A truck's tiller turns on an upright 30 mm shaft in the nose. Two equal shelves, one above the other, hold its bushes.

From the shaft's axis, x to the side and y to the rear:
- The wall that carries the shelf stands at y = 70 mm.
- The bush has a 36 mm seat, 24 mm long.
- A sheet cap's inner face lies at y = −96 mm; its M6 screw comes in at x = −60.
- On the +x side the cap's corner is cut off, from (12, −96) to (74, −34) mm.
- An instrument of 62 mm diameter sits at (−128, −20) mm.
- An angle sensor under the lower shelf takes M5 screws at x = ±32 mm.
- A 300 N push at the handle puts 1.8 kN across the bush.

24 a year.

Both shelves are one piece, so each has the sensor's threads although only the lower one uses them. That saves a second drawing and a mix-up at welding.

The plate is S355, 25 mm thick, because the bush's seat is 24 mm long. The same thickness leaves room for the M6 thread in the front edge, 13 mm deep, that holds the cap. The 1.8 kN lies in the plate's plane: 1,800 / (36 × 24) = 2 MPa on the seat.

The outline follows the neighbours. It runs back to the wall, forward to the cap, and is cut off at an angle to stay at least 8 mm clear of the cap's corner. On the instrument's side it ends at x = −85, which leaves 12 mm.

It is laser-cut. The bores are reamed in line after both shelves are welded, since welding would pull finished bores out of line.

The model, in build123d:

```python
"""Tiller shelf. About the tiller's swivel."""

import math
from build123d import *

Y = Vector(0, 1, 0)
PITCH = {3: 0.5, 4: 0.7, 5: 0.8, 6: 1, 8: 1.25, 10: 1.5, 12: 1.75, 16: 2, 20: 2.5}  # ISO 261
WALL = 25
NOSE_Y = -1715
CAP_Y = -1885
CAP_T = 4
CAP_SCREW_X = 160
TILLER_AT = (220, -1785)
TILLER_SHAFT = 30


def toward(point, normal, x_dir=None):
    """A place whose z points along the normal."""
    return Plane(origin=point, z_dir=normal, x_dir=x_dir).location


def rounded(corners):
    """The face inside corners (x, y) or (x, y, radius)."""
    points, legs = [Vector(c[0], c[1]) for c in corners], []
    for k, corner in enumerate(corners):
        here = points[k]
        if len(corner) < 3:
            legs.append([here])
            continue
        back, on = (points[k - 1] - here).normalized(), (points[(k + 1) % len(points)] - here).normalized()
        half = math.acos(back.dot(on)) / 2
        cut = corner[2] / math.tan(half)
        legs.append([here + back * cut, here + (back + on).normalized() * (corner[2] / math.sin(half) - corner[2]), here + on * cut])
    edges = []
    for leg, following in zip(legs, legs[1:] + legs[:1]):
        if len(leg) == 3:
            edges.append(Edge.make_three_point_arc(*leg))
        if (following[0] - leg[-1]).length > 1e-6:
            edges.append(Edge.make_line(leg[-1], following[0]))
    face = Face(Wire(edges))
    return face if face.normal_at().Z > 0 else -face


def outline(*corners, mode=Mode.ADD):
    add(rounded(corners), mode=mode)


def holes(d, *centres):
    with Locations(*centres):
        Circle(d / 2, mode=Mode.SUBTRACT)


def plate_of(t):
    extrude(amount=t / 2, both=True)


def tapped(d, depth, way, *mouths):
    """Blind threads, drilled two pitches deeper to a point of 118 degrees."""
    core, deep = (d - PITCH[d]) / 2, depth + 2 * PITCH[d]
    section = rounded([(0, 0), (d / 2, 0), (d / 2, depth), (core, depth), (core, deep), (0, deep + core / math.tan(math.radians(59)))])
    with Locations(*[toward(mouth, way) for mouth in mouths]):
        add(Solid.revolve(Plane.XZ * section, 360, Axis.Z), mode=Mode.SUBTRACT)


back, front = NOSE_Y - TILLER_AT[1], CAP_Y + CAP_T - TILLER_AT[1]
with BuildPart() as plate:
    with BuildSketch():
        outline((-85, back), (-85, front, 5), (0, front), (55, front + 60), (55, back))
        holes(TILLER_SHAFT + 6, (0, 0))
        holes(5, (-32, 0), (32, 0))
    plate_of(WALL)
    tapped(6, 13, Y, (CAP_SCREW_X - TILLER_AT[0], front, 0))

result = plate.part
```
